Both gear pins of a servo, 2.0 mm hardened steel, end in blind holes in glass-filled nylon bosses 5.3 mm across, and at stall the gears push the worst-loaded pin end sideways with about 85 N. A seat is wanted for each end, four to a servo and 200,000 a year, which spreads that load into the nylon. It supports the last 1.4 mm or so of the pin and offers the turning gear a thrust face 0.2 mm clear of the boss; the pins are dropped in and drawn out by hand for service.

Straight in nylon, the pin would press with 85 / (2.0 × 1.4) = 30 MPa and work its hole loose. A brass sleeve 3.5 across, sunk 1.3 deep, brings this down to 85 / (3.5 × 1.3) = 19 MPa and leaves 0.9 of nylon round it in the boss.

The sleeve is 1.5 long, so with 1.3 sunk its end stands the wanted 0.2 out. That faced end carries the gear's thrust on metal.

The outside is knurled to hold in the nylon, with a 0.3 chamfer on the end that goes in first. The bore is reamed to 2.02, a sliding fit for the pin, and its mouth is chamfered by 0.3 to guide the pin in.

Turning, knurling, reaming and parting off happen in one holding from bar, so the bore is true to the outside and the gear axes stay where the bosses put them.

The model, in CadQuery:

```python
"""Pin seat. It is pressed in with z = 0 first; the pin enters at the other end."""

import cadquery as cq

LEAD_IN = 0.3
PIN_D = 2.0
SEAT_D = 3.5
SEAT_BORE = PIN_D + 0.02
SEAT_L = 1.5

result = (
    cq.Workplane("XY")
    .circle(SEAT_D / 2)
    .circle(SEAT_BORE / 2)
    .extrude(SEAT_L)
    .faces("<Z")
    .edges(cq.selectors.RadiusNthSelector(-1))
    .chamfer(LEAD_IN)
    .faces(">Z")
    .edges(cq.selectors.RadiusNthSelector(0))
    .chamfer(LEAD_IN)
)
```
